Lower housing of a robotic mower; it carries everything and keeps electronics dry (IP44). Datum: ground, centreline, below the drive axle.

- Gearmotors, both sides: axis 133 up; Ø58 plate seats 155 out, inside the wall; Ø40 collar passes through, sealed by an O-ring; four M4 screws on 25 radius.
- Arm pivots, both sides: 251 ahead, 130 up; Ø12 bushes at 155 and 188.8 out. Inside the wall, a float lever on each pivot shaft needs two stops: one for the arm under load, one for the arm hanging 12 degrees down.
- Cutter cup: Ø90, vertical, 111 ahead; turns and slides through the floor in an O-ring of 3 mm cord. The threaded drum that carries it has four screws on 60 radius.
- Height-clamp spindle: Ø8, right side, 168 ahead, 150 up.
- Lid: meets the rim 167 up on a 3 mm foam gasket; ten M5 screws, opened for repairs.
- Battery 132 x 72 x 58, 219 ahead; main board 250 x 86, 67 behind.
- Two coils reach down to 85 up at the front corners; nose board 276 x 28, 298 ahead.
- Rear bumper: four screws from below, at 151 out, 117 behind and at 100 out, 130 behind.
- Rear bar, under the floor: four M5 screws, 139 out, 67 and 83 behind.
- Worst load: 150 N upward at one wheel, 59.5 outside its seat.
- 3,000 a year.

A deep box with this many bosses, at 3,000 a year, is an injection moulding. ABS shrinks little, which keeps the long rim flat for its gasket. Walls are 3.5 mm with 1 degree of draft.

That draft would tilt the wheel axes, so the gearmotor and pivot seats get 0.9 mm of extra stock and are milled square at 155 mm. The bush and spindle bores are finished afterwards too. The wheel load makes 150 × 59.5 = 8.9 N m at the seat, about 90 N in each upper screw, and raised bosses stand round those holes.

The rim's groove is 2.1 mm deep, so the 3 mm gasket is squeezed by 30 %. The cup's O-ring sits in a 2.5 mm gap, a squeeze of 17 %. Ten lugs take M5 metal inserts, because screws cut into plastic would wear out with repeated opening. Two pockets below the floor hold the coils.

The model, in CadQuery:

```python
"""Tub."""

import math
import cadquery as cq

SIDES = (1, -1)  # left, right
DRAFT, FINE_DRAFT, PIN_DRAFT = 1, 0.6, 0.5
LEAD_IN = 0.5
COVE_R, THIN_COVE_R, ROOT_R = 1.8, 1.2, 1  # inside corners of the mouldings: between walls of 3.5, between walls of 2.5, and at the roots of ribs and bosses
SMALL_PILOT = 2.3
LARGE_PILOT = 3.1
INSERT_D, INSERT_L = 6, 8  # heat-set insert M5
TUB_WALL, TUB_HALF, TUB_FRONT, TUB_REAR, TUB_CORNER = 3.5, 158.5, -334, 118, 45
FLOOR_Z, RIM_Z, FLOOR_EDGE_R = 99, 167.1, 6
FLOOR_TOP = FLOOR_Z + TUB_WALL
FLANGE_Z, FLANGE_OUT, GROOVE_IN, GROOVE_OUT, GROOVE_R = 161.5, 10.5, 0.2, 7.7, 0.6  # rim, outward from the floor's outline
GASKET_SQUEEZED = 2.1
LUG_D, LUG_OUT = 12, 13.7
LUGS = [(s * x, y) for x, y in [(84, TUB_FRONT - LUG_OUT), (TUB_HALF + LUG_OUT, -280), (TUB_HALF + LUG_OUT, -142), (TUB_HALF + LUG_OUT, 55), (45, TUB_REAR + LUG_OUT)] for s in SIDES]
SUMP_MOUTH = [(62, -324), (125, -324), (139, -312), (139, -247), (92, -247), (62, -268)]
SUMP_FOOT, SUMP_Z = [(86, -321), (123, -321), (136, -310), (136, -275), (100, -275), (86, -284)], 81
ROUND_SUMPS, ROUND_SUMP_D, ROUND_SUMP_FLAT = [(-305, 78), (89, 82)], 42, 18  # (y, z); the flat faces the blade
PAD_X, PAD_STOCK, PAD_CUTTER_D, INNER_LEAD = 155, 0.9, 16, 30  # milled seats inside the side walls, and the angle that leads O-ring and bush into them
BOSS_Z = FLOOR_TOP + 12  # boards, drum and strap lie here
REAR_BUMPER_TOP = 138
REAR_BUMPER_SCREWS = [(s * x, y) for x, y in [(151, 117), (100, 130)] for s in SIDES]
BAR_SCREWS = [(s * 139, y) for s in SIDES for y in (67, 83)]
AXLE_Z = 133
FLANGE_D = 58
FLANGE_SCREW_R = 25
COLLAR_D = 40
BLADE_Y = -111
CUP_R = 45
DRUM_SCREW_R = 60
CLAMP_Y = -57
CLAMP_Z = 150
SPINDLE_D = 8
SPINDLE_BOSS_D = 14
SPINDLE_BOSS_X = 172
CUP_SEAL_R = 47.5
CUP_SEAL_Z = 99.5
SEAL_RING_Z = 103
GUARD_R = 161
PIVOT_Y = -251
PIVOT_Z = 130
ARM_DROP = 12
PIVOT_BOSS_D = 18
PIVOT_BOSS_X = 188.8
BUSH_SEAT_D = 11.92
LEVER_HALF = 10
LEVER_X = PAD_X - 1.2 - LEVER_HALF
LEVER_TOE, LEVER_FINGER, LEVER_FINGER_R = (40, -18), (-40, -9), 7
BATTERY = (132, 72, 58)
BATTERY_Y = -219
STRAP_SCREW_X = 84
MAIN_Y = 67
MAIN_HOLES = [(x, -36) for x in (-118, -62, -27, 118)] + [(62, -9)] + [(x, 36) for x in (-118, -40, 40, 118)]
NOSE_Y = -298
NOSE_HOLES = [(x, 0) for x in (-122, -44, 44, 122)]
COIL_X = 104
TIES = {"battery": (108, BLADE_Y, 8), "nose": (-88, BLADE_Y, 4.4), "blade": (13, -19, 8)}  # each cable tie's boss, and the bundle in it


def tan(angle):
    return math.tan(math.radians(angle))


def polar(r, angle):
    return r * math.cos(math.radians(angle)), r * math.sin(math.radians(angle))


def circle_of(r, count, start=0):
    return [polar(r, start + 360 * k / count) for k in range(count)]


def taper(d, z0, z1, draft=DRAFT):
    """A round of diameter d at z0 that widens by the draft toward z1."""
    start, way, length = cq.Vector(0, 0, z0), cq.Vector(0, 0, z1 - z0), abs(z1 - z0)
    if draft:
        return cq.Solid.makeCone(d / 2, d / 2 + length * tan(draft), length, start, way)
    return cq.Solid.makeCylinder(d / 2, length, start, way)


def rod(d, z0, z1):
    return taper(d, z0, z1, 0)


def pilot(d, mouth, end):
    """A cored hole that narrows from its mouth."""
    return taper(d, mouth, end, -PIN_DRAFT)


def post(d, top, foot):
    """A boss of diameter d at its top, which runs into its floor with a radius."""
    r, sunk = d / 2 + (top - foot) * tan(DRAFT), foot - 0.5
    reach = ROOT_R * tan(45 - DRAFT / 2)  # from the corner to the ends of the radius
    dr, dz = polar(reach, 90 + DRAFT)
    return (
        cq.Workplane("XZ")
        .moveTo(0, top)
        .lineTo(d / 2, top)
        .lineTo(r + dr, foot + dz)
        .tangentArcPoint((r + reach, foot), relative=False)
        .lineTo(r + ROOT_R + 0.1, foot)
        .lineTo(r + ROOT_R + 0.1, sunk)
        .lineTo(0, sunk)
        .close()
        .revolve(360, (0, 0, 0), (0, 1, 0))
        .val()
    )


def mouth(d, z, way):
    """The lead-in of a bore that starts at z and runs that way."""
    return taper(d + 2 * LEAD_IN, z, z + way * LEAD_IN, -45)


def rib(a, b, thick, z0, z1):
    """A wall from a to b, so thick at z0, that thins toward z1."""
    a, b = cq.Vector(a), cq.Vector(b)
    base = cq.Plane((a + b) * 0.5 + cq.Vector(0, 0, z0), b - a, cq.Vector(0, 0, z1 - z0))
    return cq.Workplane(base).rect((b - a).Length, thick).extrude(abs(z1 - z0), taper=FINE_DRAFT)


def level(part, z):
    """The edges that lie at that height."""
    return part.edges().filter(lambda e: all(abs(e.positionAt(k).z - z) < 0.001 for k in (0, 0.5, 1)))


def islands(part, z):
    """The edges round whatever stands on, or is sunk in, the largest flat at that height."""
    flats = part.faces("|Z").filter(lambda f: abs(f.Center().z - z) < 0.001).vals()
    flat = max(flats, key=lambda f: f.Area())
    return part.newObject([edge for wire in flat.innerWires() for edge in wire.Edges()])


def wall_roots(part, side, y, z):
    """The edges where a boss and its ribs leave the side wall."""
    return part.edges(cq.selectors.BoxSelector((side * TUB_HALF, y - 25, z - 25), (side * (TUB_HALF + 2), y + 25, z + 25)))


def floor_rib(a, b, thick, foot, top):
    """A rib that runs into its floor with a radius."""
    a, b = cq.Vector(a), cq.Vector(b)
    margin = (b - a).normalized() * (ROOT_R + 0.1)
    part = rib(a, b, thick, foot, top).union(rib(a - margin, b + margin, thick + 2 * margin.Length, foot, foot - 0.5))
    return islands(part, foot).fillet(ROOT_R)


def across(side, x, y, z):
    """A place on that side whose z points outward and whose y points up."""
    return cq.Location(cq.Plane((side * x, y, z), (0, side, 0), (side, 0, 0)))


def copies(body, points):
    """The body at each of the points."""
    return cq.Workplane("XY").pushPoints(points).eachpoint(lambda place: body.moved(place), True)


def plan(grow, depth, draft=0):
    """The floor's outline, grown outward, from the rim down to that depth."""
    outline = (
        cq.Sketch()
        .rect(2 * (TUB_HALF + grow), TUB_REAR - TUB_FRONT + 2 * grow)
        .vertices()
        .fillet(TUB_CORNER + grow)
    )
    rim = cq.Plane((0, (TUB_FRONT + TUB_REAR) / 2, RIM_Z), (1, 0, 0), (0, 0, -1))
    return cq.Workplane(rim).placeSketch(outline).extrude(depth, taper=draft)


def sumps(wall):
    """The sumps at the two front corners."""
    outlines = []
    for corners, z in ((SUMP_FOOT, SUMP_Z), (SUMP_MOUTH, FLOOR_Z)):
        outline = cq.Wire.makePolygon([cq.Vector(x, y, z + wall) for x, y in corners], close=True)
        if wall:
            outline = outline.offset2D(-0.75 * wall, "intersection")[0]
        outlines.append(outline.fillet2D(6 - 0.75 * wall, outline.Vertices()))
    body = cq.Workplane(obj=cq.Solid.makeLoft(outlines, True))
    if wall:
        body = level(body, SUMP_Z + wall).fillet(THIN_COVE_R)
    return body.mirror("YZ", union=True)


def round_sump(y, z, wall):
    way = math.copysign(1, BLADE_Y - y)
    r, flat = ROUND_SUMP_D / 2 - 0.95 * wall, ROUND_SUMP_FLAT - 0.95 * wall
    top, foot = FLOOR_Z + wall, z + wall
    side_view = [(-r - 1, top), (flat, top), (flat - (top - foot) * tan(3), foot), (-r - 1, foot)]
    return (
        cq.Workplane("YZ")
        .polyline([(y + way * u, v) for u, v in side_view])
        .close()
        .extrude(ROUND_SUMP_D, both=True)
        .intersect(taper(2 * r, top, foot, -3).moved(cq.Location((0, y, 0))))
        .faces("<Z")
        .edges()
        .fillet(COVE_R if wall else 2)
    )


def boss(d, hole, foot=FLOOR_TOP):
    return post(d, BOSS_Z, foot).cut(pilot(hole, BOSS_Z, FLOOR_TOP))


def lever_drop():
    """Where the float lever's finger lands when the arm hangs."""
    y, z = LEVER_FINGER
    c, s = polar(1, ARM_DROP)
    return PIVOT_Y + y * c - z * s, PIVOT_Z + y * s + z * c - LEVER_FINGER_R


SEATS = [(0, FLANGE_D + 4, FLANGE_Z), (PIVOT_Y, PIVOT_BOSS_D + 4, PIVOT_Z + 11)]  # of gearmotor and arm pivot: y, width, top


def tub_moulding():
    """The tub before its seats are milled, their mouths chamfered, and its bores reamed and drilled."""
    lean = (RIM_Z - FLOOR_Z) * tan(DRAFT)
    room = plan(lean - TUB_WALL, RIM_Z - FLOOR_TOP, DRAFT).faces("<Z").edges().fillet(1.5)
    tub = plan(lean, RIM_Z - FLOOR_Z, DRAFT).faces("<Z").edges().fillet(FLOOR_EDGE_R)
    # rim with its lugs, and the posts of the rear bumper
    tub = tub.union(plan(FLANGE_OUT, RIM_Z - FLANGE_Z, DRAFT))
    tub = islands(tub, FLANGE_Z).fillet(COVE_R)
    tub = tub.union(copies(taper(LUG_D, RIM_Z, RIM_Z - INSERT_L, -DRAFT), LUGS))
    for x, y in REAR_BUMPER_SCREWS:
        screw = cq.Vector(x, y, 0)
        foot = cq.Vector(math.copysign(min(abs(x), TUB_HALF - TUB_CORNER), x), TUB_REAR - TUB_CORNER, 0)
        way, length = (screw - foot).normalized(), (screw - foot).Length
        tub = tub.union(taper(9.5, RIM_Z, REAR_BUMPER_TOP, -DRAFT).moved(cq.Location((x, y, 0))))
        tub = tub.union(rib(foot + way * (TUB_CORNER - 1), screw, 3, FLANGE_Z + 1, REAR_BUMPER_TOP + 1))
        # the upright edges at both ends of the rib
        tub = (
            tub.edges()
            .filter(
                lambda e: e.BoundingBox().zlen > 15
                and abs((e.Center() - foot).cross(way).z) < 1.5
                and TUB_CORNER - 1 < (e.Center() - foot).dot(way) < length
            )
            .fillet(ROOT_R)
        )
    # sumps; the boundary coils hang into the two at the front corners
    tub = tub.union(sumps(0))
    for y, z in ROUND_SUMPS:
        tub = tub.union(round_sump(y, z, 0))
    tub = tub.cut(room)
    tub = islands(tub, RIM_Z).fillet(THIN_COVE_R)  # it clears the root of the lid's lip
    tub = tub.cut(sumps(TUB_WALL))
    for y, z in ROUND_SUMPS:
        tub = tub.cut(round_sump(y, z, TUB_WALL))
    groove = plan(GROOVE_OUT, GASKET_SQUEEZED).cut(plan(GROOVE_IN, GASKET_SQUEEZED))  # of the gasket
    tub = tub.cut(level(groove, RIM_Z - GASKET_SQUEEZED).fillet(GROOVE_R))
    # collar of the cutting unit, with the seat of its O-ring
    blade = cq.Location((0, BLADE_Y, 0))
    collar = (
        cq.Workplane("XZ", origin=(0, BLADE_Y, 0))
        .polyline([(CUP_R, FLOOR_Z - 3), (CUP_R + 5, FLOOR_Z - 3), (CUP_R + 7, FLOOR_Z), (CUP_R + 7.5, SEAL_RING_Z), (CUP_R, SEAL_RING_Z)])
        .close()
        .revolve(360, (0, 0, 0), (0, 1, 0))
    )
    tub = (
        tub.union(collar)
        .cut(rod(2 * CUP_R + 0.5, FLOOR_Z - 3, CUP_SEAL_Z).moved(blade))
        .cut(taper(2 * CUP_SEAL_R, CUP_SEAL_Z, SEAL_RING_Z, FINE_DRAFT).moved(blade))
    )
    tub = level(tub, CUP_SEAL_Z).sort(lambda e: e.Length()).last().fillet(GROOVE_R)
    tub = islands(tub, FLOOR_Z).fillet(THIN_COVE_R)
    # bosses, battery cradle and floor ribs
    coil_holes = [(x, NOSE_Y + y) for x, y in NOSE_HOLES if abs(x) > COIL_X]
    tub = (
        tub.union(copies(boss(8.5, LARGE_PILOT), [(x, BLADE_Y + y) for x, y in circle_of(DRUM_SCREW_R, 4, 45)]))
        .union(copies(boss(8.5, LARGE_PILOT), [(s * STRAP_SCREW_X, BATTERY_Y) for s in SIDES]))
        .union(copies(boss(6.5, SMALL_PILOT), [(x, MAIN_Y + y) for x, y in MAIN_HOLES]))
        .union(copies(boss(6.5, SMALL_PILOT), [(x, NOSE_Y + y) for x, y in NOSE_HOLES if abs(x) <= COIL_X]))
        .union(copies(boss(6.5, SMALL_PILOT, SUMP_Z + TUB_WALL), coil_holes))
        .union(copies(post(LUG_D, FLOOR_Z + 13, FLOOR_TOP), BAR_SCREWS))
        .union(copies(boss(8.5, LARGE_PILOT), [(x, y) for x, y, _ in TIES.values()]))
    )
    ribs = [floor_rib((-56, BATTERY_Y + s * (BATTERY[1] / 2 + 1.4)), (56, BATTERY_Y + s * (BATTERY[1] / 2 + 1.4)), 2.4, FLOOR_TOP, BOSS_Z) for s in SIDES]
    for s in SIDES:
        ribs.append(floor_rib((s * (BATTERY[0] / 2 + 1.4), BATTERY_Y - 26), (s * (BATTERY[0] / 2 + 1.4), BATTERY_Y + 26), 2.4, FLOOR_TOP, BOSS_Z - 3))
        ribs += [floor_rib((s * (CUP_R + 7), BLADE_Y + y), (s * (PAD_X + 1), BLADE_Y + 3 * y), 2.2, FLOOR_TOP, BOSS_Z - 4) for y in (-14, 14)]
        # the float lever's two stops
        ribs.append(floor_rib((s * (LEVER_X - 8), PIVOT_Y + LEVER_TOE[0] - 4), (s * (PAD_X + 1), PIVOT_Y + LEVER_TOE[0] - 4), 4, FLOOR_TOP, PIVOT_Z + LEVER_TOE[1]))
        ribs.append(floor_rib((s * (LEVER_X - 7), lever_drop()[0]), (s * (PAD_X + 1), lever_drop()[0]), 4, FLOOR_TOP, lever_drop()[1]))
    for wall in ribs:
        tub = tub.union(wall)
    # seats of the gearmotors, and bosses of the arm pivots
    for s in SIDES:
        for y, wide, top in SEATS:
            tub = tub.union(rib((s * (PAD_X - PAD_STOCK), y), (s * (PAD_X + 2), y), wide, FLOOR_TOP - 0.5, top))
        for y, z in circle_of(FLANGE_SCREW_R, 4, 45):
            screw = across(s, PAD_X, y, AXLE_Z + z)
            tub = tub.union(taper(9.5, 5, 1, 3).moved(screw)).cut(taper(4.4, -1, 5, FINE_DRAFT).moved(screw))
        tub = tub.cut(taper(COLLAR_D, -1, 6, FINE_DRAFT).moved(across(s, PAD_X, 0, AXLE_Z)))
        pivot = across(s, 0, PIVOT_Y, PIVOT_Z)
        tub = (
            tub.union(taper(PIVOT_BOSS_D, PIVOT_BOSS_X, PAD_X + 1, FINE_DRAFT).moved(pivot))
            .union(rib((0, -20), (0, 24), 3, PAD_X + 2, PAD_X + 11).val().moved(pivot))
            .union(rib((-20, 0), (20, 0), 3, PAD_X + 2, PAD_X + 11).val().moved(pivot))
        )
        tub = wall_roots(tub, s, PIVOT_Y, PIVOT_Z).fillet(ROOT_R)
        tub = tub.cut(pilot(BUSH_SEAT_D - 0.4, PIVOT_BOSS_X, PAD_X - 1).moved(pivot))
    # on the right side: the boss of the clamp spindle, and the index that the height is read against
    spindle = across(-1, 0, BLADE_Y + CLAMP_Y, CLAMP_Z)
    tub = tub.union(taper(SPINDLE_BOSS_D, SPINDLE_BOSS_X, TUB_HALF).moved(spindle))
    tub = wall_roots(tub, -1, BLADE_Y + CLAMP_Y, CLAMP_Z).fillet(ROOT_R)
    tub = tub.cut(pilot(SPINDLE_D - 1, SPINDLE_BOSS_X, TUB_HALF).moved(spindle))
    tub = tub.union(rib((1 - TUB_HALF, BLADE_Y), (-GUARD_R - 1, BLADE_Y), 2.6, FLANGE_Z + 1, FLOOR_Z + FLOOR_EDGE_R))
    return (
        tub.cut(copies(rod(INSERT_D, RIM_Z, RIM_Z - INSERT_L), LUGS))
        .cut(copies(rod(INSERT_D, FLOOR_Z, FLOOR_Z + INSERT_L + 2), BAR_SCREWS))
        .cut(copies(pilot(LARGE_PILOT, REAR_BUMPER_TOP, RIM_Z - 3), REAR_BUMPER_SCREWS))
        .cut(copies(pilot(4, SUMP_Z, FLOOR_TOP - 3), coil_holes))
    )


tub = tub_moulding()
for y, wide, _ in SEATS:
    tub = tub.cut(
        cq.Workplane("XY", origin=(0, 0, FLOOR_TOP))
        .pushPoints([(s * (PAD_X - PAD_CUTTER_D / 2), y) for s in SIDES])
        .slot2D(wide + PAD_CUTTER_D, PAD_CUTTER_D, 90)
        .extrude(RIM_Z - FLOOR_TOP)
    )
for s in SIDES:
    tub = tub.cut(taper(COLLAR_D + 2 * LEAD_IN, 0, 2, -INNER_LEAD).moved(across(s, PAD_X, 0, AXLE_Z)))
    tub = tub.cut(taper(BUSH_SEAT_D + 2 * LEAD_IN, 0, 2, -INNER_LEAD).moved(across(s, PAD_X, PIVOT_Y, PIVOT_Z)))
    for bore in (rod(BUSH_SEAT_D, PAD_X, PIVOT_BOSS_X), mouth(BUSH_SEAT_D, PIVOT_BOSS_X, -1)):
        tub = tub.cut(bore.moved(across(s, 0, PIVOT_Y, PIVOT_Z)))
for bore in (rod(SPINDLE_D + 0.1, PAD_X - 2, SPINDLE_BOSS_X), mouth(SPINDLE_D + 0.1, SPINDLE_BOSS_X, -1)):
    tub = tub.cut(bore.moved(across(-1, 0, BLADE_Y + CLAMP_Y, CLAMP_Z)))

result = tub
```
